An air heater runs in a shallow duct behind the wall of a shaker's chamber. The wall, and the fans above, must be screened from its direct radiation.

Measured rearward from the wall's rear face (depth) and up from the bench (height):

- The heater's fins occupy depth 15 to 40 mm and height 207 to 309 mm. Their surface reaches 300 °C.
- The duct's sides are 267 mm apart inside, and its back is at depth 53.5 mm.
- M3 screws come through both duct sides at depth 14 mm, heights 243 and 273 mm.
- The heater is fixed through the right duct side. Its two collars there, 18 mm across, stand 3 mm inward at depth 27.5 mm, heights 219 and 297 mm.
- The fans fill depth 0 to 25 mm and end at height 340 mm, and their leads cross at 326 mm. Air from them must still flow down past the heater.
- That air leaves through slots in the wall, from height 157 to 198 mm, which must stay open.
- The wall must not be touched by the hot part.
- 1,500 a year.

Radiation is the problem, so the surface matters more than the thickness. Bare aluminium absorbs and emits little heat, whereas paint would do both well. I use 1.5 mm 5052-H32, laser-cut, bent and left bright; this grade bends without cracking.

The face stands 5 mm behind the wall, and that air gap keeps heat from being conducted across. It runs from height 203 to 315 mm, so it overlaps the fins by 4 mm below and 6 mm above. Its rear side clears them by about 9 mm. Below its lower edge, though, the wall still sees the fins at a slant, and the shield can't reach further down without covering the slots. The wall's rear must be lined there with bright aluminium tape, cut out at the slots, which throws most of that heat back.

The top edge folds 33 mm rearward as a roof between the heater and the fans with their leads. Its edge lies at depth 38 mm and hides the fins from both. A fold of 22.5 mm, to half the duct's depth, would be too short: its edge would lie at depth 27.5 mm and the fins reach 40 mm, so their rear 12 mm would still shine past it on to the fans and leads. The 15.5 mm left for air is about as much as the two fans' own openings, but all except 2 mm of it lies behind the fins. Less air passes between them than with the shorter fold and they get hotter, so the heater's surface must be measured again with this roof.

Two ears, 50 mm long, fold back against the duct's sides. They hold self-clinching M3 nuts, because nobody can reach behind them once the shield is in. Ears, face and roof are 266.4 mm wide. At 267 mm, exactly the room between those sides, a shield bent slightly wide wouldn't go in. The screws draw the duct's thin sides in by 0.3 mm each.

CAD program (build123d, mm):

```python
"""Heat shield. Bright aluminium with an air gap to the chamber's wall; its top screens the fans and their leads from the heater.
Drawn where it stands in the machine: z is the height above the bench, y runs rearward, and the wall's rear face (depth 0) lies at y = 537.5."""

from math import copysign, cos, radians, sin, tan
from build123d import *

UP, DOWN, FRONT, REAR, LEFT, RIGHT = (0, 0, 1), (0, 0, -1), (0, -1, 0), (0, 1, 0), (-1, 0, 0), (1, 0, 0)
HANDS = (-1, 1)
UNDER = (Align.CENTER, Align.CENTER, Align.MAX)
CLINCH = {3: (4.2, 6.3, 1.5), 4: (5.4, 7.9, 2), 5: (6.4, 8.7, 2), 6: (8.7, 11, 4)}  # self-clinching nuts: shank, body, height
SHEET, BRACKET, PLATE, ARM = 1.5, 2, 3, 4
FLOOR = 18
SILL = 102
CREST_Y, CREST_Z, TOWER_DEEP, LEAN, ROOF_SLOPE = 507, 429, 100, 7.5, 14
BACK_Y = 649.5
LEG_X = 174
PAN_Z = FLOOR + SHEET
PAN_TOP, PORT_Y = PAN_Z + PLATE, BACK_Y - SHEET
FOOT_X = 168
FOOT_Y = (130, 620)
RIM = SILL + SHEET  # the tray's rim, on which the seals stand
WALL_Y = 536
LINER_X = 216.5
WALL_BACK = WALL_Y + SHEET
BOX_HEEL = 337
DUCT_HALF = 135
DUCT_DEEP = 55
EAR = 22
DUCT_Y = WALL_BACK + DUCT_DEEP / 2
FAN_DEEP = 25
FAN_HOLES = 50
FAN_X = 70
FAN_Z = 370
HEATER_Z = 258
CUT_OUT_HOLES = 30
SHIELD_Y, SHIELD_LOW, SHIELD_TOP, SHIELD_EAR = WALL_BACK + 5, 203, 315, 50
SHIELD_ROOF, SHIELD_GAP = 33, 0.3  # the roof hides the fins from the fans; the gap at each side lets the shield into the duct
UPSTAND_HIGH = 19
TONGUE_Y = WALL_BACK + DUCT_DEEP + 6
TABLE = 330
TABLE_Y = 283
TABLE_TOP = 154
CLAMP_HOLES = 180
THROW = 10
SHAFTS = [(0, 233), (-105, 365), (105, 365)]  # the driven one, then the idlers
MOTOR = (-150, SHAFTS[0][1])
HOOD_IN = 219.5
PIVOT_Y = 490
PIVOT_Z = 418
BAR_HIGH = 21
BAR_TOP = 430
BAR_SCREW_X = 183
ARM_INSET = 17
BALL_Z = (150, 347)
STAY_X = 157
STAY_Y = 22
RELAY_AT, SAFETY_AT, SAFETY_HOLES, INLET_AT = (60, 605, PAN_TOP), (110, 600, PAN_TOP), 60, (150, PORT_Y, 55)
EARTH_X = (182, 166, 150)
EARTH_Y = 572


def at(point, way=UP, x=None):
    """A place whose z axis points along way."""
    return Plane(point, x_dir=x, z_dir=way).location


def tower_y(z):
    return CREST_Y - (CREST_Z - z) * tan(radians(LEAN))


def roof_z(y):
    return CREST_Z - (y - CREST_Y) * tan(radians(ROOF_SLOPE))


def square_of(centre, wide, deep):
    return [(centre[0] + i * wide / 2, centre[1] + j * deep / 2) for i in HANDS for j in HANDS]


def both(half):
    """A symmetric outline from its right half."""
    return [*half, *((-x, y) for x, y in reversed(half))]


def strut_ends(angle=0):
    """Both balls of a gas spring, in the plane x = 0, with the hood lifted by angle."""
    low, high = (Vector(0, tower_y(BALL_Z[1]) - ARM_INSET, z) for z in BALL_Z)
    pivot = Vector(0, PIVOT_Y, PIVOT_Z)
    return low, pivot + (high - pivot).rotate(Axis.X, -angle)


ROOF = Plane((0, CREST_Y, CREST_Z), RIGHT, (0, sin(radians(ROOF_SLOPE)), cos(radians(ROOF_SLOPE))))
TAIL = Vector(0, cos(radians(LEAN)), -sin(radians(LEAN)))
STRUT_LOW, STRUT_HIGH = strut_ends()
TABLE_PLACE = Pos(THROW, TABLE_Y, TABLE_TOP)
FEET = [at((s * FOOT_X, y, PAN_Z)) for s in HANDS for y in FOOT_Y]
FOOT_SCREWS = [foot * Pos(0, 0, -7) * Rot(180, 0, 0) for foot in FEET]
SIDE_SCREWS = [at((s * 213, y, FLOOR), DOWN) for s in HANDS for y in (150, 340, 535)]
STAY_SCREWS = [at((s * STAY_X, STAY_Y + dy, PAN_Z), DOWN) for s in HANDS for dy in (18, 36)]
MOUNT_SCREWS = [at((*p, PAN_TOP + BRACKET)) for p in square_of(MOTOR, 34, 104)]
RELAY_SCREWS = [at((RELAY_AT[0], RELAY_AT[1] + s * 24, PAN_TOP + 3)) for s in HANDS]
SAFETY_SCREWS = [at((SAFETY_AT[0], SAFETY_AT[1] + s * SAFETY_HOLES / 2, PAN_TOP + 3)) for s in HANDS]
HOLDER_SCREWS = [TABLE_PLACE * Rot(0, 0, 90 * k) * at((TABLE / 2, s * CLAMP_HOLES / 2, -12), RIGHT) for k in range(4) for s in HANDS]  # M4; they come with a vessel holder
TRAY_SCREWS = [at((s * 210, y, RIM)) for s in HANDS for y in (135, 425)]
WALL_SCREWS = [at((s * 203, WALL_Y, z), FRONT) for s in HANDS for z in (155, 374)]
DUCT_SCREWS = [at((s * 146, WALL_Y, z), FRONT) for s in HANDS for z in (144, 254)]
BOX_SCREWS = [at((s * 146, WALL_Y - SHEET, z), FRONT) for s in HANDS for z in (346, 394)]
BOX_FLOOR_SCREWS = [at((s * 15, WALL_Y - SHEET, BOX_HEEL + 13), FRONT) for s in HANDS]
FANS = [at((s * FAN_X, WALL_BACK, FAN_Z), REAR, LEFT) for s in HANDS]
FAN_SCREWS = [fan * Pos(*p, FAN_DEEP) for fan in FANS for p in square_of((0, 0), FAN_HOLES, FAN_HOLES)]
HEATER, CUT_OUT = (at((DUCT_HALF, y, z), RIGHT, UP) for y, z in ((DUCT_Y, HEATER_Z), (DUCT_Y + 10, FAN_Z)))  # the cut-out's cap stands in the air from the chamber
CUT_OUT_SCREWS = [CUT_OUT * Pos(s * CUT_OUT_HOLES / 2, 0, 0.6) for s in HANDS]
SHIELD_SCREWS = [at((s * DUCT_HALF, SHIELD_Y + 9, HEATER_Z + dz), (s, 0, 0)) for s in HANDS for dz in (-15, 15)]
EARTHED = [*(("Pan-1", at((x, EARTH_Y, PAN_Z)), PLATE) for x in EARTH_X), ("Duct-1", at((DUCT_HALF + EAR / 2, WALL_BACK, 188), REAR), SHEET),
           ("Upstand-1", at((100, TONGUE_Y - SHEET, RIM + UPSTAND_HIGH / 2 + 1), REAR), SHEET), ("Rear cover-1", at((165, BACK_Y, 345), FRONT), SHEET)]
EARTH_LUGS = [stud * Pos(0, 0, t) for _, stud, t in EARTHED]
ROOF_SCREWS = [ROOF.location * Pos(s * 220, y) for s in HANDS for y in (25, 80)]
EAVES_SCREWS = [at((s * 120, BACK_Y, roof_z(BACK_Y) - 12), REAR) for s in HANDS]
BACK_SCREWS = [at(Vector(s * 211, tower_y(z) + TOWER_DEEP, z) + TAIL * SHEET, TAIL) for s in HANDS for z in (60, 220, 380)]
LEG_SCREWS = [at((s * (LEG_X + 9), BACK_Y, INLET_AT[2]), REAR) for s in HANDS]
BAR_SCREWS = [at((x, PIVOT_Y + 3, BAR_TOP)) for x in (-BAR_SCREW_X, BAR_SCREW_X, 0)]  # outer two clear of the pins
LOW_STUDS, HIGH_STUDS = ([at(ball + (s * x, 0, 0), (-s, 0, 0)) for s in HANDS] for ball, x in ((STRUT_LOW, LINER_X), (STRUT_HIGH, HOOD_IN - ARM)))
SIDES, LINERS, STAYS = ("Left side-1", "Right side-1"), ("Left liner-1", "Right liner-1"), ("Console stay-1", "Console stay-2")
CLINCHED = [
    (3, SIDES, TRAY_SCREWS + ROOF_SCREWS + BACK_SCREWS, 2 * SHEET), (3, ["Roof-1"], EAVES_SCREWS, 2 * SHEET), (3, ["Heat shield-1"], SHIELD_SCREWS, 2 * SHEET + SHIELD_GAP),
    (3, ["Inner wall-1"], FAN_SCREWS, FAN_DEEP + SHEET), (3, ["Inner wall-1"], BOX_FLOOR_SCREWS, 2 * SHEET),
    (3, ["Duct-1"], DUCT_SCREWS, 2 * SHEET), (3, ["Duct-1"], BOX_SCREWS, 3 * SHEET), (3, ["Duct-1"], CUT_OUT_SCREWS, 0.6 + SHEET),
    (4, ["Table-1"], HOLDER_SCREWS, PLATE), (4, STAYS, STAY_SCREWS, 2 * PLATE), (4, ["Roof-1"], BAR_SCREWS[2:], BAR_HIGH + SHEET),
    (4, ["Pan-1"], SIDE_SCREWS, SHEET + PLATE), (4, ["Pan-1"], MOUNT_SCREWS, BRACKET + PLATE), (4, ["Pan-1"], RELAY_SCREWS + SAFETY_SCREWS, 3 + PLATE), (5, ["Pan-1"], FOOT_SCREWS, 7 + PLATE),
    (4, LINERS, WALL_SCREWS, SHEET + PLATE), (4, LINERS, BAR_SCREWS[:2], BAR_HIGH + SHEET + PLATE), (6, LINERS, LOW_STUDS, PLATE),
    (4, ["Pan-1"], LEG_SCREWS, SHEET + PLATE),
]
NUTS = {d: [(sheets[-(screw.position.X > 0)], screw * Pos(0, 0, -t) * Rot(180, 0, 0)) for size, sheets, places, t in CLINCHED if size == d for screw in places] for d in CLINCH}


def holes(places, d, depth=12, sink=None, point=False):
    """Holes from each place inward, countersunk if sink is given."""
    with BuildPart(mode=Mode.PRIVATE) as drill:
        Cylinder(d / 2, depth, align=UNDER)
        if sink:
            Cone(0, sink / 2, sink / 2, align=UNDER)
        if point:
            with Locations((0, 0, -depth)):
                Cone(0, d / 2, 0.3 * d, align=UNDER)
    add([place * drill.part for place in places], mode=Mode.SUBTRACT)


def clinch_holes(sheet, own=Pos()):
    for d, nuts in NUTS.items():
        if places := [own * place for name, place in nuts if name == sheet]:
            holes(places, CLINCH[d][0], PLATE)
    if lugs := [own * lug for lug, (name, *_) in zip(EARTH_LUGS, EARTHED) if name == sheet]:
        holes(lugs, 4, PLATE)


def plate(plane, outline, t):
    with BuildPart() as sheet:
        with BuildSketch(plane):
            Polygon(*outline, align=None)
        extrude(amount=t, dir=plane.z_dir)
    return sheet.part


def flange(plane, a, b, t, *legs, wider=0):
    """Folds the edge a-b of a sheet that lies on plane, to the left of a-b, with an inside radius of t and a relief
    at each end. Each leg is (angle, length), measured between the sharp corners of the face on plane."""
    a, b = (plane.from_local_coords(p) for p in (a, b))
    along, long = (b - a).normalized(), (b - a).length
    backs = [t * (2 if angle > 0 else 1) * tan(radians(abs(angle) / 2)) for angle, _ in legs] + [0]
    edge = Plane((a + b) / 2 + plane.z_dir * t / 2, along, along.cross(plane.z_dir)).offset(-backs[0])
    extrude(Face.make_rect(long + 6 * t, t, edge), backs[0] + t, edge.z_dir, mode=Mode.SUBTRACT)
    for k, (angle, leg) in enumerate(legs):
        centre = Pos(0, copysign(1.5 * t, angle))
        revolve(Face.make_rect(long, t, edge), Axis((edge.location * centre).position, along * -copysign(1, angle)), abs(angle))
        edge = Plane(edge.location * centre * Rot(-angle, 0, 0) * centre.inverse())
        flat = leg - backs[k] - backs[k + 1]
        extrude(Face.make_rect(long + 2 * wider, t, edge), flat, edge.z_dir)
        edge = edge.offset(flat)


plane, half, ear = Plane((0, SHIELD_Y, 0), LEFT, REAR), DUCT_HALF - SHEET - SHIELD_GAP, SHIELD_EAR / 2
with BuildPart() as shield:
    add(plate(plane, both([(half, SHIELD_LOW), (half, SHIELD_TOP)]), SHEET))
    flange(plane, (half, SHIELD_TOP), (-half, SHIELD_TOP), SHEET, (90, SHIELD_ROOF))
    for s in HANDS:
        flange(plane, (s * half, HEATER_Z - s * ear), (s * half, HEATER_Z + s * ear), SHEET, (90, 15))
    clinch_holes("Heat shield-1")

result = shield.part
```
